Two of these blades make a 400 mm folding propeller that turns clockwise, seen from above, at up to 6,500 rpm. Each swings on an upright 5 mm sleeve, 24 mm from the shaft, inside a brass bush that is 6.6 mm across and 5 mm long, with a groove 1.3 mm wide and 6.2 mm across at mid-height; washers of 10 mm diameter lie above and below the bush. At full speed a blade should lift about 12 N and pull no more than 520 N on its hinge, and its root must clear a hub crown of 14 mm radius round the shaft. Yearly need: 2,000, for dry outdoor flying.

A twisted blade at this volume is a moulding. PA6-GF30 is stiff enough for thin sections and flows into the bush's groove, which locks the bush in.

The root eye is 15 mm wide and 5 mm thick. Beside the bush 8.4 x 5 = 42 mm² remains, so 520 N gives 12 MPa on average. The gate sits on a small pad at the eye's crown, which carries no load; it ends 14.5 mm from the shaft, clear of the hub.

Pitch falls from 20 degrees near the root to 6.7 at the tip, as the air meets the faster tip at a flatter angle. Thickness falls from 3 to about 1.1 mm, and the edges stay 0.9 mm thick so that the nylon fills them.

Lift over pull is 12 / 520, or 1.3 degrees. The sections rise outward at about that angle, so the two forces nearly cancel in bending at the eye. A second hole, 3 mm wide, lies 10.5 mm outboard of the hinge.

The part in build123d (millimetres):

```python
"""Blade CW. The origin is on the hinge's axis, at the eye's mid-height; x runs outward, z up, and the shaft stands at x = -24."""

import math
from build123d import *

ADD = Mode.ADD
CUT = Mode.SUBTRACT
FRONT = Plane(origin=(0, 0, 0), x_dir=(1, 0, 0), z_dir=(0, -1, 0))  # sketches in x and z, depth toward -y
LEAD_IN = 0.5
ROOT_H, ROOT_R, ROOT_HOLE, ROOT_HOLE_X, ROOT_PAD_R = 5, 7.5, 3, 10.5, 5
ROOT_HEEL, GATE_PAD, GATE_PAD_D = 1, 1, 3.4  # the gate is cut off on a pad that stands out of the eye's crown and carries nothing
ROOT_BUSH_D, ROOT_BUSH_GROOVE = 6.6, (6.2, 1.3)
BLADE_NECK = [(10, 8, -8, 0, 0, ROOT_H, ROOT_H), (20, 9.8, -11.2, 8, -0.5, 3.8, 2.6), (28, 12, -18, 16, 0, 3.3, 1.1), (35, 13, -24, 20, 1, 3, 0.9)]
BLADE_SPAN = [BLADE_NECK[-1], (69, 12.2, -20.5, 15, 1.7, 2.3, 0.9), (103, 11.1, -16.5, 11, 2.4, 1.8, 0.9), (137, 9.8, -12.5, 8.5, 3, 1.5, 0.9), (170, 8.5, -8.5, 6.7, 3.6, 1.3, 0.9)]
BLADE_TIP = [BLADE_SPAN[-1], (173, 7.9, -7.5, 6.7, 3.6, 1.2, 0.9), (175, 6.5, -5.8, 6.7, 3.6, 1.1, 0.9), (176, 4.8, -4, 6.7, 3.6, 1.1, 0.9)]


def outline(points, plane=Plane.XY, radius=0):
    if sum(a[0] * b[1] - b[0] * a[1] for a, b in zip(points, [*points[1:], points[0]])) < 0:
        points = points[::-1]
    with BuildSketch(plane) as sketch:
        Polygon(*points, align=None)
        if radius:
            fillet(sketch.vertices(), radius)
    return sketch.sketch


def rounds(d, start, end, spots=((0, 0),), plane=Plane.XY, mode=ADD, taper=0):
    """Cylinders or drafted cones of diameter d at start."""
    way = plane.z_dir * math.copysign(1, end - start)
    with Locations(*(Plane(plane.from_local_coords((*spot, start)), x_dir=plane.x_dir, z_dir=way) for spot in spots)):
        foot, length = (Align.CENTER, Align.CENTER, Align.MIN), abs(end - start)
        if taper:
            Cone(d / 2, d / 2 - length * math.tan(math.radians(taper)), length, align=foot, mode=mode)
        else:
            Cylinder(d / 2, length, align=foot, mode=mode)


def holes(d, start, end, spots=((0, 0),), plane=Plane.XY, taper=0):
    rounds(d, start, end, spots, plane, CUT, taper)


def turned(profile, axis=Axis.Z, mode=ADD):
    """Revolves a profile of (diameter, place along the axis)."""
    points = [(d / 2, z) if axis == Axis.Z else (z, d / 2) for d, z in profile]
    revolve(outline(points, FRONT), axis, mode=mode)


def lead_ins(d, at, way, spots=((0, 0),), plane=Plane.XY, size=LEAD_IN):
    """Chamfers the mouths of holes that start at that height and run that way."""
    holes(d + 2 * size, at, at + way * size, spots, plane, taper=45)


def camber_line(row, hand):
    """Points from the leading to the trailing edge of a section, each with the thickness there."""
    x, lead, trail, pitch, rise, thick, land = row
    points = []
    for share in (0, 0.06, 0.17, 0.33, 0.55, 0.78, 1):
        y, swell = lead + (trail - lead) * share, 2.6 * math.sqrt(share) * (1 - share)
        arch = 4 * share * (1 - share) * (thick - land) * 0.6
        points.append((Vector(x, hand * y, y * math.tan(math.radians(pitch)) + rise + arch), land + (thick - land) * swell))
    return points


def aerofoil(row, hand):
    upper, lower = ([p + Vector(0, 0, side * t / 2) for p, t in camber_line(row, hand)] for side in (1, -1))
    steps = list(range(len(upper)))
    return Face(Wire([Edge.make_spline(upper, parameters=steps), Edge.make_line(upper[-1], lower[-1]), Edge.make_spline(lower[::-1], parameters=steps), Edge.make_line(lower[0], upper[0])]))


def root_bush_body(mode=ADD):
    (groove, wide), half = ROOT_BUSH_GROOVE, ROOT_H / 2
    side = [(0, half), (ROOT_BUSH_D, half), (ROOT_BUSH_D, wide / 2), (groove, wide / 2)]
    turned(side + [(d, -z) for d, z in reversed(side)], mode=mode)


GATE_X = -ROOT_HEEL - ROOT_R - GATE_PAD
hand = -1

neck, half = BLADE_NECK[0][:2]
with BuildPart() as piece:
    for rows in (BLADE_NECK, BLADE_SPAN, BLADE_TIP):
        loft([aerofoil(row, hand) for row in rows])
    with BuildSketch(Plane.XY.offset(-ROOT_H / 2)):
        with Locations((-ROOT_HEEL, 0)):
            Circle(ROOT_R)
        Polygon((-ROOT_HEEL, -ROOT_R), (neck, -half), (neck, half), (-ROOT_HEEL, ROOT_R), align=None)
    extrude(amount=ROOT_H)
    rounds(2 * ROOT_PAD_R, 0, ROOT_H / 2, [(ROOT_HOLE_X + 1, 0)])
    rounds(GATE_PAD_D, GATE_X, -ROOT_R, plane=Plane.YZ, taper=-20)
    root_bush_body(CUT)
    holes(ROOT_HOLE, -ROOT_H, ROOT_H, [(ROOT_HOLE_X, 0)])
    lead_ins(ROOT_HOLE, ROOT_H / 2, -1, [(ROOT_HOLE_X, 0)])

result = piece.part
```
